Moving platform of a linear slide for 5 kg; 200 a year. Datum: centre of the bearing blocks' top faces, x along the travel, z up.

- **Four blocks,** 35 × 29 mm, at (±42.5, ±30). Each has four M3 threads, 25 × 18 mm apart. One pair must be held straight, the other free to settle.
- **Driver,** 120 × 29 mm, top at z −1: M4 threads at x ±34, 4 mm dowels at x ±42.5.
- **Tool plates:** M5 at y ±27, x 0, ±20 and ±40, except where two 11 mm centring sleeves sit, at (−20, −27) and (20, 27). Each sleeve goes 4 mm deep, over an M6 thread.
- **End strips:** two M5 × 10 screws each, at y ±30, z 6.5; absorbers strike them with 700 N.
- A cover strip, 17.7 × 1.5 mm, hides the driver's screws below the tool face.
- Room: 100 mm wide, top below z 27.

Flatness matters most, so the table is milled from stress-relieved 6061-T6 plate, top first, then underside and ends, and anodised black.

Its 89 mm width is that of the blocks. The thickness of 13 mm comes from the threads: below a 4 mm sleeve seat, 9 mm of M6 remains, one and a half diameters.

A land 1 mm deep runs along the underside and meets the driver. One of its edges, at y −15.5, is the shoulder for one pair of blocks. The other edge is 0.3 mm short, so the second pair can settle to its shaft before its screws are tightened.

The M3 heads sit in counterbores 3.8 mm deep, under the tool face. The driver's screws sit in deeper holes beneath an 18 mm groove. It is 1.9 mm deep, so the 1.5 mm cover stays below the face even on its glue.

The part in CadQuery (millimetres):

```python
"""Table. Here z = 0 is the slide's mounting face, 57.5 below the tops of the bearing blocks; x and y are the brief's, and the front is at -y."""

import math
import cadquery as cq

DRILL_TIP = math.tan(math.radians(20))  # point of a 140 degree drill, per mm of radius
LEAD, DEBURR = 0.3, 0.1  # lead-in at the mouth of a hole; the least that a mouth is broken
EDGE = 0.3  # broken edges
CORNER = 1.5  # chamfer along the table's top corners
M4_CLEAR, M4_SINK = 4.5, 7.5
DOWEL_SLIP = 4.03
DOWEL_DRILL = 3.8
DOWEL_PAST = 0.7
SHAFT_Y = 30
TABLE_L, TABLE_W, TABLE_Z = 120, 89, (57.5, 70.5)
LAND_Z, LAND_SHORT = 56.5, 0.3  # the front blocks stop against a land underneath; it stays short of the back ones, which are set to their shaft
BLOCK_X, BLOCK_SCREW_PITCH = 42.5, (25, 18)
BLOCK_SINK, BLOCK_SINK_DEEP, M3_CLEAR = 6.5, 3.8, 3.4
GRID_X, GRID_Y = 20, 27
SLEEVES = [(s * GRID_X, s * GRID_Y) for s in (-1, 1)]
TOOL_HOLES = [(k * GRID_X, s * GRID_Y) for k in range(-2, 3) for s in (-1, 1) if k != s]
TOOL_TAP = dict(d=5, pitch=0.8, thread=13, drill=4.2, depth=13)
SLEEVE_D = 11
SLEEVE_IN = 4
SLEEVE_TAP = dict(d=6, pitch=1, thread=13, drill=5, depth=13)  # in the table under each sleeve
COVER_W = 18
COVER_DEEP = 1.9
END_SCREW_Y = 30
END_SCREW_Z = 64
END_TAP = dict(d=5, pitch=0.8, thread=9.5, drill=4.2, depth=11.5)
BLOCK_W = 29
DRIVER_SCREW_X = 34
DRIVER_DOWEL_X = 42.5
DRIVER_HEAD_Z = 62
TABLE_DOWEL_DEEP = 5.5
BLOCKS = [(sx * BLOCK_X, sy * SHAFT_Y) for sx in (-1, 1) for sy in (-1, 1)]
BLOCK_HOLES = [(sx * BLOCK_SCREW_PITCH[0] / 2, sy * BLOCK_SCREW_PITCH[1] / 2) for sx in (-1, 1) for sy in (-1, 1)]
BLOCK_SCREWS = [(x + dx, y + dy) for x, y in BLOCKS for dx, dy in BLOCK_HOLES]


def hole(mouths, *steps, lead=0.0, point=False):
    """A hole down from each point of mouths, in steps of (diameter, depth), with a lead-in and a drill's point if asked for."""
    r = steps[0][0] / 2
    profile, level = [(0, 0), (r + lead, 0)], -lead
    for d, depth in steps:
        profile += [(d / 2, level)] * bool(level) + [(d / 2, -depth)]
        level = -depth
    profile.append((0, level - point * steps[-1][0] / 2 * DRILL_TIP))
    tool = cq.Workplane("XZ").polyline(profile).close().revolve(360, (0, 0), (0, 1)).val()
    return mouths.eachpoint(lambda loc: tool.moved(loc), True)


def tapped(mouths, t, lead=LEAD):
    blind = t["depth"] > t["thread"]
    return hole(mouths, (t["d"], t["thread"]), *[(t["drill"], t["depth"])] * blind, lead=lead, point=blind)


def dowel_hole(mouths, d, depth):
    return hole(mouths, (d, depth), (DOWEL_DRILL, depth + DOWEL_PAST), lead=LEAD, point=True)


def both_sides(half):
    """The whole of an outline that is symmetric about its second axis."""
    return half + [(-y, z) for y, z in reversed(half)]


low, high = TABLE_Z
land = SHAFT_Y - BLOCK_W / 2
outline = [
    (land - LAND_SHORT, LAND_Z),
    (land - LAND_SHORT, low),
    *both_sides([(TABLE_W / 2 - EDGE, low), (TABLE_W / 2, low + EDGE), (TABLE_W / 2, high - CORNER),
                 (TABLE_W / 2 - CORNER, high), (COVER_W / 2, high), (COVER_W / 2, high - COVER_DEEP)]),
    (-land, low),
    (-land, LAND_Z),
]
table = cq.Workplane("YZ").polyline(outline).close().extrude(TABLE_L / 2, both=True)

top = cq.Workplane("XY", origin=(0, 0, high))
underside = cq.Workplane(cq.Plane((0, 0, LAND_Z), (1, 0, 0), (0, 0, -1)))
table = (
    table
    .cut(hole(top.pushPoints(BLOCK_SCREWS), (BLOCK_SINK, BLOCK_SINK_DEEP), (M3_CLEAR, high - low), lead=LEAD))
    .cut(tapped(top.pushPoints(TOOL_HOLES), TOOL_TAP, lead=DEBURR))
    .cut(hole(top.pushPoints(SLEEVES), (SLEEVE_D, SLEEVE_IN), lead=LEAD))
    .cut(tapped(top.pushPoints(SLEEVES), SLEEVE_TAP, lead=0))
    .cut(hole(top.pushPoints([(s * DRIVER_SCREW_X, 0) for s in (-1, 1)]),  # under the cover
              (M4_SINK, high - DRIVER_HEAD_Z), (M4_CLEAR, high - LAND_Z)))
    .cut(dowel_hole(underside.pushPoints([(s * DRIVER_DOWEL_X, 0) for s in (-1, 1)]), DOWEL_SLIP, TABLE_DOWEL_DEEP))
)
for end in (-1, 1):
    face = cq.Workplane(cq.Plane((end * TABLE_L / 2, 0, END_SCREW_Z), (0, 1, 0), (end, 0, 0)))
    table = table.cut(tapped(face.pushPoints([(s * END_SCREW_Y, 0) for s in (-1, 1)]), END_TAP))

result = table
```
